A 620 g battery of 76 × 106 × 37 mm rides on the flat outer side of a powered prosthetic knee and needs a base that holds it through walking, and also while its cover is off; four are needed a year. With the knee axis as datum, x backward and y up, the housing has M3 threads at (-25, -48), (37, -48), (-4, -156) and (37, -115) and two round adjusters, one 28 mm across at (-1, -75) standing 4.5 mm proud and one at (23, -137) standing 3.5 mm proud, whose lock screws, 17 mm from their centres at (-18, -75), (16, -75), (7, -143) and (39, -131), must stay reachable. At the upper front an outrigger stands on the housing; its slanting side runs from (-44, -3) to (-15, -30), with a gusset 9.5 mm wide and 10.3 mm high along its foot. The battery is centred at (-4, -95); the cover, 92.8 × 166.8 mm inside, from x = -50.4 and y = -174.4 upward, is held by four M3 screws, through its front side at y = -112 and -144 and its back side at y = -60 and -139, all 10.5 mm out from the housing, and has an open slot 12 mm wide for the battery's lead at (44, -104), 16 mm out.

This is a thin floor with many small features at different heights, and four a year pay for no mould, so it is printed in PA12 powder.

The floor is 1.6 mm thick and stands 4 mm off the housing on four posts. The taller adjuster reaches 4.5 mm, so a 40 × 88 mm window lets it through. Holes of 6 mm give a key its way to the lock screws. At (39, -131) a hole would leave only 0.4 mm of floor at the tray's edge, too thin to print soundly, so there a slot 6 mm wide runs out to the edge.

A rim 6 mm high runs round the battery with 0.5 mm of play. Over the middle 32 mm of its top and bottom ends the rim rises to 28 mm. That is past half the battery's thickness, so with the leg upright it can't tip out while the cover is off. Nothing stops it sliding straight out, though, so with the outer side down the tray as drawn fails to hold it without the cover. A strip of cloth tape 25 mm wide must run over the battery, from the outside of one high end to that of the other, and stay on under the cover; without the tape, the outer side must never face down while the cover is off.

Four blocks at the edge take M3 inserts for the cover's screws. A tongue closes the cover's slot on the housing's side of the lead. The floor's outline is 0.3 mm smaller than the cover's inside all round; only the four blocks reach out to the cover's wall, so that its screws don't bend it, and the tongue into the wall's slot.

The model, in build123d:

```python
"""Battery tray. The origin is on the knee's axis, with x backward, y up and z into the housing, whose outer face lies at z = -15; the tray stands out from it toward -z.
Above and below the battery its rim reaches past the battery's middle, and keeps it from tipping out while the cover is off and the leg upright. The lock screws of the adjusters, here called cups, are reached through its floor."""

import math
from collections import namedtuple
from build123d import *

def polar(start, length, angle, across=0):
    """The point that lies length along, and across to the left of, the heading angle."""
    c, s = math.cos(math.radians(angle)), math.sin(math.radians(angle))
    return (start[0] + length * c - across * s, start[1] + length * s + across * c)


def turned(point, angle):
    return polar((0, 0), point[0], angle, point[1])


FLIP = Rot(180, 0, 0)
CLEARANCE = {2.5: 2.9, 3: 3.4, 4: 4.5, 5: 5.5, 6: 6.6}
SINK = 2.24  # ISO 10642 head, in diameters
DOUBLE_CENTRES, DOUBLE_HEADING = 73.3, -90
SINGLE_CENTRES, SINGLE_HEADING = 65.5, -69
JOINT = (0, 0)
SECOND = polar(JOINT, DOUBLE_CENTRES, DOUBLE_HEADING)
FIRST = polar(SECOND, SINGLE_CENTRES, SINGLE_HEADING)
Bearing = namedtuple("Bearing", "bore inner_ring outside width")
FIRST_BEARING = Bearing(8, 11.5, 19, 6)
SHAFT_BEARING = Bearing(8, 12.5, 22, 7)
Cup = namedtuple("Cup", "shaft heading throw bore bearing")
SECOND_THROW, FIRST_THROW = 1.6, 2.7  # how far each adjuster's centre lies from the shaft that it shifts
SECOND_OUTER_CUP = Cup(SECOND, DOUBLE_HEADING, SECOND_THROW, 28, SHAFT_BEARING)
FIRST_CUP = Cup(FIRST, SINGLE_HEADING, FIRST_THROW, 28, FIRST_BEARING)
OUTER_CUPS = (SECOND_OUTER_CUP, FIRST_CUP)
CUP_NEW = 55
CUP_FLANGE_W = 6
OUTER_FACE = -15
MOUNT_ROWS = (-48, -146)
TRAY_MOUNTS = [(-25, MOUNT_ROWS[0]), (37, MOUNT_ROWS[0]), (-4, -156), (37, -115)]
BEAM_TOP, BEAM_BOTTOM, BEAM_NOSE, BEAM_NOSE_R, BEAM_HEEL, BEAM_BACK = 4, -31, -41, 4, -12, 22
GUSSET_R = 9.525
PACK_OUTLINE = [(-45, -13, 7), (-42, -166, 10), (6, -166, 10), (28, -164, -10), (34, -144, 10), (34, -44, 10), (-14, -24, -10)]
PACK_BACK = -19
PACK_WALL = 1.6
PACK_PLAY = 0.3
PACK_SCREW_Z, PACK_SCREWS = -25.5, [(-52, -112, -1), (-52, -144, -1), (44, -60, 1), (44, -139, 1)]  # x, y, side
BATTERY_SIZE = (76, 106, 37)
BATTERY_AT = (-4, -95)
TRAY_WINDOW, TRAY_WINDOW_AT, TRAY_RIM_H, TRAY_POCKET_H, TRAY_POCKET_W = (40, 88), (-2, -97), 6, 28, 32
GROMMET_AT = (44, -104, -31)
GROMMET_HOLE = 12


def tangent(a, b):
    """Ends and outward heading of the straight from circle a to circle b, going anticlockwise; a negative radius is a hollow."""
    heading = math.degrees(math.atan2(b[1] - a[1], b[0] - a[0]) - math.acos((a[2] - b[2]) / math.dist(a[:2], b[:2])))
    return polar(a, a[2], heading), polar(b, b[2], heading), heading


def straights(circles):
    return [tangent(a, b) for a, b in zip(circles, [*circles[1:], circles[0]])]


def wrap(*circles):
    """The outline of a string drawn anticlockwise round circles (x, y, radius)."""
    runs = straights(circles)
    with BuildSketch() as sketch:
        with BuildLine():
            for circle, before, after in zip(circles, [runs[-1], *runs], runs):
                if circle[2]:
                    sweep_angle = (after[2] - before[2]) % 360 - 360 * (circle[2] < 0)
                    ThreePointArc(before[1], polar(circle, circle[2], before[2] + sweep_angle / 2), after[0])
                Line(after[0], after[1])
        make_face()
    return sketch.sketch


def layer(sketch, z0, z1, mode=Mode.ADD):
    extrude(Pos(0, 0, z0) * sketch, amount=z1 - z0, dir=(0, 0, 1), mode=mode)


def places(points, z, facing=Rot(0, 0, 0)):
    return [Pos(*point[:2], z) * facing for point in points]


def drilled(d, depth):
    Cylinder(d / 2, depth, align=(Align.CENTER, Align.CENTER, Align.MAX), mode=Mode.SUBTRACT)


def sunk(d):
    """A 90 degree countersink, d across at the face."""
    Cone(d / 8, d / 2, 3 * d / 8, align=(Align.CENTER, Align.CENTER, Align.MAX), mode=Mode.SUBTRACT)


def countersunk(d, depth):
    drilled(CLEARANCE[d], depth)
    sunk(SINK * d)


def ring(inner_r, outer_r, at=(0, 0)):
    with BuildSketch() as sketch:
        with Locations(at):
            Circle(outer_r)
            if inner_r:
                Circle(inner_r, mode=Mode.SUBTRACT)
    return sketch.sketch


def cup_centre(cup):
    return polar(cup.shaft, -cup.throw, cup.heading + 90 + CUP_NEW)


def cup_screws(*cups):
    return [polar(cup_centre(cup), 0, cup.heading, side * (cup.bore + CUP_FLANGE_W) / 2) for cup in cups for side in (-1, 1)]


BEAM_CIRCLES = [(BEAM_NOSE, BEAM_TOP - BEAM_NOSE_R, BEAM_NOSE_R), (BEAM_HEEL, BEAM_BOTTOM + 5, 5), (BEAM_BACK - 4, BEAM_BOTTOM + 4, 4)]
GUSSET_START, GUSSET_END, GUSSET_HEADING = tangent(*BEAM_CIRCLES[:2])


def plate_outline(size):
    with BuildSketch() as sketch:
        RectangleRounded(*size, 4)
    return sketch.sketch


def pack_outline(inset=0):
    return wrap(*[(x, y, r - inset) for x, y, r in PACK_OUTLINE])


def gusset_relief():
    """Room for the outrigger's gusset."""
    reach = GUSSET_R + 6
    with BuildSketch(Plane((*GUSSET_START, OUTER_FACE), (*turned((1, 0), GUSSET_HEADING), 0), (*turned((0, 1), GUSSET_HEADING), 0))) as sketch:
        Polygon((-5, 0), (reach, 0), (-5, reach + 5), align=None)
    return sketch.sketch


PACK_SCREW_PLACES = [Pos(x, y, PACK_SCREW_Z) * Rot(0, 90 * side, 0) for x, y, side in PACK_SCREWS]
GROMMET = Pos(*GROMMET_AT) * Rot(0, 90, 0)
GROMMET_SLOT_L = PACK_BACK - GROMMET_AT[2]
TRAY_FLOOR = PACK_BACK - PACK_WALL


def battery_rim(width):
    with BuildSketch() as sketch:
        with Locations(BATTERY_AT):
            RectangleRounded(BATTERY_SIZE[0] + 4, BATTERY_SIZE[1] + 5, 4)
            RectangleRounded(BATTERY_SIZE[0] + 1, BATTERY_SIZE[1] + 1, 2.5, mode=Mode.SUBTRACT)
            Rectangle(width, 2 * BATTERY_SIZE[1], mode=Mode.INTERSECT)
    return sketch.sketch


inset = PACK_WALL + PACK_PLAY
with BuildPart() as tray:
    layer(pack_outline(inset), TRAY_FLOOR, PACK_BACK)
    layer(battery_rim(2 * BATTERY_SIZE[0]), TRAY_FLOOR - TRAY_RIM_H, TRAY_FLOOR)
    layer(battery_rim(TRAY_POCKET_W), TRAY_FLOOR - TRAY_POCKET_H, TRAY_FLOOR)
    layer(Pos(*TRAY_WINDOW_AT) * plate_outline(TRAY_WINDOW), TRAY_FLOOR, PACK_BACK, Mode.SUBTRACT)
    *lock_screws, edge_screw = cup_screws(*OUTER_CUPS)
    with Locations(*places(lock_screws, PACK_BACK)):
        drilled(6, PACK_WALL + TRAY_RIM_H)
    # a slot, open to the tray's edge, where a hole would leave a web of 0.4
    layer(wrap((*edge_screw, 3), (edge_screw[0] + 10, edge_screw[1], 3)), TRAY_FLOOR - TRAY_RIM_H, PACK_BACK, Mode.SUBTRACT)
    extrude(gusset_relief(), amount=42, both=True, mode=Mode.SUBTRACT)
    with Locations(*[place * Pos(0, 0, -PACK_WALL) for place in PACK_SCREW_PLACES]):
        Box(10, 10, 7.5, align=(Align.CENTER, Align.CENTER, Align.MAX))
        drilled(4, 6)
    with Locations(GROMMET * Pos(-GROMMET_SLOT_L, 0, 0)):  # the tongue that shuts the cover's slot
        Box(GROMMET_SLOT_L - 3.5, GROMMET_HOLE - 2 * PACK_PLAY, PACK_WALL, align=(Align.MIN, Align.CENTER, Align.MAX))
        Box(PACK_WALL, GROMMET_HOLE - 2 * PACK_PLAY, 2 * PACK_WALL, align=(Align.MIN, Align.CENTER, Align.MAX))
    with Locations(GROMMET):
        drilled(GROMMET_HOLE, PACK_WALL)
    for mount in TRAY_MOUNTS:
        layer(ring(0, 4, mount), PACK_BACK, OUTER_FACE)
    with Locations(*places(TRAY_MOUNTS, TRAY_FLOOR, FLIP)):
        countersunk(3, OUTER_FACE - TRAY_FLOOR)
    with Locations(*places(TRAY_MOUNTS, TRAY_FLOOR)):
        drilled(9, 7)

result = tray.part
```
